- Carries a small circuit board and its two sockets on the outside of a robot joint's drum. 2 a year.
- Drum: 82 mm across. Datum: its lower edge, z up. Two M2 threads, 3.2 mm deep, lie at z = 9, 24 mm round the skin to each side of the middle.
- Board: 38 × 5.6 × 1 mm, curved, with a middle line of 40 mm radius that lies 3.5 mm off the skin at its middle. Its upper face must be at z = 2, so that its switches sense magnets passing below. It has holes for M1.6 screws 16.3 mm to each side along that line.
- Sockets: 9.2 × 4.17 × 8 mm on the left, seen from outside, and 6.7 × 4.17 × 8 mm on the right, centred 10.5 mm to each side along the board's middle line and opening upward. Their tails reach 15.5 mm below their mouths, and are soldered into the board.
- Must insulate. Indoors, 0 to 40 °C.

It must insulate and hold small threads, and a mould makes no sense for two a year. I mill it from white acetal.

The block is curved to the drum, 40 mm long, 7 mm thick and 14 mm high. With the 1 mm board below, that height lets the tails come through by 0.5 mm for soldering.

Each socket drops into a pocket 8 mm deep, with about 1.2 mm of wall at the thinnest places, as the pocket is straight and the block curved. A cutter leaves 1.3 mm corner radii, so the pockets are 2.6 mm longer than the sockets. A 3 mm slot runs on down for the tails.

Two M1.6 threads in the underside hold the board. At each end a 2.5 mm thick ear takes an M2 screw into the drum. With a 5 mm screw, 2.5 mm goes into the drum's 3.2 mm of thread, so it can't bottom.

The part in FreeCAD (millimetres):

```python
"""Large sensor holder. The white block on the drum; the limit switch board hangs under it, and the board's two sockets sit in its top.

The origin is on the drum's axis, 7 mm below the drum's lower edge; x points out through the middle of the block.
"""

import math
import FreeCAD as App
import Part
from FreeCAD import Vector

M = {1.6: {"pitch": 0.35, "core": 1.25}, 2: {"clear": 2.4}}  # ISO 261 coarse threads, ISO 273 holes
RUN_OUT = 3  # pitches that a blind hole is drilled beyond its thread
HOLDER_Z, HOLDER_H, HOLDER_T, HOLDER_L = 9, 14, 7, 40  # the white sensor holder; lengths along the drum's skin
EAR_L = 54
EAR_T = 2.5
EAR_AT = 24
BOARD_R = 40
BOARD_SCREW_AT = 16.3
LEAD_AT = 10.5
PICO_PITCH, PICO_T, PICO_H, PICO_R = 1.25, 4.2, 8, 1.3  # Molex PicoBlade, and the corners of its pocket
BOARD_NETS, TRACK_NETS = ("CW", "CCW", "POS", "+5V", "GND"), ("GND", "POS", "+5V")  # sockets J1 and J2, from pin 1
SENSOR_SOCKETS = {-1: BOARD_NETS, 1: TRACK_NETS}  # by their side of the holder

drum = 82
board_x = drum / 2 + HOLDER_T / 2

X, Y, Z = Vector(1, 0, 0), Vector(0, 1, 0), Vector(0, 0, 1)


def pos(x, y, z):
    return App.Placement(Vector(x, y, z), App.Rotation())


def rot(axis, angle):
    return App.Placement(Vector(0, 0, 0), App.Rotation(axis, angle))


def sink(place, d, depth):
    """A hole that goes down from a place."""
    return Part.makeCylinder(d / 2, depth, Vector(0, 0, -depth)).transformed(place.toMatrix())


def tapped(place, d, depth):
    """A blind thread, with the core hole that runs on beyond it."""
    return [sink(place, d, depth),
            sink(place, M[d]["core"], depth + RUN_OUT * M[d]["pitch"])]


def radial(r, z, angle=0):
    """A place on a round face, with its z pointing outward."""
    return rot(Z, angle) * pos(r, 0, z) * rot(Y, 90)


def along_skin(length, r):
    """The angle that an arc of this length spans."""
    return length / math.radians(r)


def sector(r_in, r_out, angle):
    """A face in the shape of a piece of a ring, even about the x axis."""
    a = math.radians(angle / 2)

    def at(r, side):
        return Vector(r * math.cos(a), side * r * math.sin(a), 0)

    return Part.Face(Part.Wire([
        Part.Arc(at(r_in, -1), Vector(r_in, 0, 0), at(r_in, 1)).toShape(),
        Part.LineSegment(at(r_in, 1), at(r_out, 1)).toShape(),
        Part.Arc(at(r_out, 1), Vector(r_out, 0, 0), at(r_out, -1)).toShape(),
        Part.LineSegment(at(r_out, -1), at(r_in, -1)).toShape(),
    ]))


def slot(separation, width, depth):
    """A slot along y that goes down from the origin."""
    s, w = separation / 2, width / 2
    face = Part.Face(Part.Wire([
        Part.LineSegment(Vector(w, -s, 0), Vector(w, s, 0)).toShape(),
        Part.Arc(Vector(w, s, 0), Vector(0, s + w, 0), Vector(-w, s, 0)).toShape(),
        Part.LineSegment(Vector(-w, s, 0), Vector(-w, -s, 0)).toShape(),
        Part.Arc(Vector(-w, -s, 0), Vector(0, -s - w, 0), Vector(w, -s, 0)).toShape(),
    ]))
    return face.extrude(Vector(0, 0, -depth))


def on_board(length):
    """A place on the sensor board's middle line, so far from its middle."""
    return pos(-BOARD_R, 0, 0) * rot(Z, along_skin(length, BOARD_R)) * pos(BOARD_R, 0, 0)


def sensor_socket_place(side):
    """The mouth of a socket in the holder's top, with y along its pins: side -1 for the harness, 1 for the track's leads."""
    return pos(board_x, 0, HOLDER_Z + HOLDER_H) * on_board(side * LEAD_AT)


def pico_length(nets):
    return (len(nets) - 1) * PICO_PITCH + PICO_T


r = drum / 2
block = sector(r, r + HOLDER_T, along_skin(HOLDER_L, r)).extrude(Vector(0, 0, HOLDER_H))
ears = sector(r, r + EAR_T, along_skin(EAR_L, r)).extrude(Vector(0, 0, HOLDER_H))
holder = block.fuse(ears).removeSplitter()
holder.translate(Vector(0, 0, HOLDER_Z))

# the upright edges where the block stands out from the ears
corners = []
for e in holder.Edges:
    c = e.CenterOfMass
    if (e.BoundBox.ZLength > HOLDER_H / 2 and math.hypot(c.x, c.y) > r + 1
            and abs(math.degrees(math.atan2(c.y, c.x))) < along_skin(EAR_AT, r)):
        corners.append(e)
holder = holder.makeFillet(1.6, corners)

for side, nets in SENSOR_SOCKETS.items():
    place = sensor_socket_place(side).toMatrix()
    length = pico_length(nets) + 2 * PICO_R
    pocket = Part.makeBox(PICO_T, length, PICO_H, Vector(-PICO_T / 2, -length / 2, -PICO_H))
    pocket = pocket.makeFillet(PICO_R, [e for e in pocket.Edges if e.BoundBox.ZLength > PICO_H / 2])
    holder = holder.cut(pocket.transformed(place))
    holder = holder.cut(slot(pico_length(nets) - PICO_T, 3, HOLDER_H).transformed(place))

for side in (-1, 1):
    ear_place = radial(r + EAR_T + 1, HOLDER_Z + HOLDER_H / 2, side * along_skin(EAR_AT, r))
    holder = holder.cut(sink(ear_place, M[2]["clear"], EAR_T + 2))
    screw_place = pos(board_x, 0, HOLDER_Z) * on_board(side * BOARD_SCREW_AT) * rot(X, 180)
    for hole in tapped(screw_place, 1.6, 3.6):
        holder = holder.cut(hole)

result = holder.removeSplitter()
Part.show(result)
```
